Six AA cells keep a robot's encoders alive. They sit on a 124 x 76 mm circuit board on the outside of a painted steel box and need a cover that keeps out dust and splashes to IP54, yet comes off easily when cells are changed. Measured from the box's side and the board's centre, the board's upper face is at 6 mm and the cells reach 21.7 mm. Four M3 pillars at (±58, ±30) end at 24 mm; screws with sealing washers go into them. A self-adhesive foam gasket, 3 mm thick and cut to suit the cover's edge, lies on the box and should be squeezed by about a third. There is no load beyond handling. 400 are needed a year.

A mould would hardly pay for itself on 400 small covers a year, so this one is printed in PA12 powder and tumbled smooth.

The inside is 126 x 78 mm, which leaves 1 mm round the board, and 22 mm deep, so the roof lands on the pillars with 2.3 mm over the cells. That landing also sets the seal. The edge stops 2 mm off the box, and the 3 mm foam is squeezed by 1 mm however hard the screws are turned.

Walls and roof are 2.5 mm. At the edge a brim, 4 mm wide from the inside face and 4 mm high, gives the foam a broader and stiffer seat than the bare wall would. Four 3.4 mm holes take the screws, and the outer edges of the roof are rounded by 2.5 mm.

CAD program (OpenSCAD, mm):

```openscad
// Battery cover. z = 0 is the side of the connector box

$fn = 96;
eps = 0.01;

function corners(x, y) = [[x, y], [-x, y], [-x, -y], [x, -y]];

CLEAR_M3 = 3.4;
BOARD_SIZE = [124, 76];
BOARD_THICK = 2;
BOARD_HOLES = corners(58, 30);
STANDOFF = [4.2, 6];
PILLAR = 18;
SHEET = 2;
LID_SPACER = [4.3, 8, 2];
BATTERY_ROOM = [BOARD_SIZE[0] + 2, BOARD_SIZE[1] + 2, STANDOFF[1] - SHEET + BOARD_THICK + PILLAR];  // the pillars carry the cover, and so set the foam's squeeze
BATTERY_RIM = 4;
BATTERY_WALL = 2.5;
BATTERY_CORNER = 2;

module battery_outline(outset) {
    offset(r = BATTERY_CORNER + outset)
        square([BATTERY_ROOM[0] - 2 * BATTERY_CORNER, BATTERY_ROOM[1] - 2 * BATTERY_CORNER], center = true);
}

// An upright post of radius r, its top edge rounded by fillet
module round_post(r, h, fillet) {
    rotate_extrude()
        polygon(concat(
            [[0, 0], [r, 0]],
            [for (a = [0 : 3.75 : 90]) [r - fillet + fillet * cos(a), h - fillet + fillet * sin(a)]],
            [[0, h]]
        ));
}

module shell() {
    hull()
        for (p = corners(BATTERY_ROOM[0] / 2 - BATTERY_CORNER, BATTERY_ROOM[1] / 2 - BATTERY_CORNER))
            translate(p)
                round_post(BATTERY_CORNER + BATTERY_WALL, BATTERY_ROOM[2] + BATTERY_WALL - LID_SPACER[2], BATTERY_WALL);
}

module cover() {
    difference() {
        translate([0, 0, LID_SPACER[2]]) {
            shell();
            linear_extrude(BATTERY_RIM) battery_outline(BATTERY_RIM);
        }
        linear_extrude(BATTERY_ROOM[2]) battery_outline(0);
        for (p = BOARD_HOLES)
            translate([p[0], p[1], BATTERY_ROOM[2] - eps])
                cylinder(d = CLEAR_M3, h = BATTERY_WALL + 2 * eps);
    }
}

cover();
```
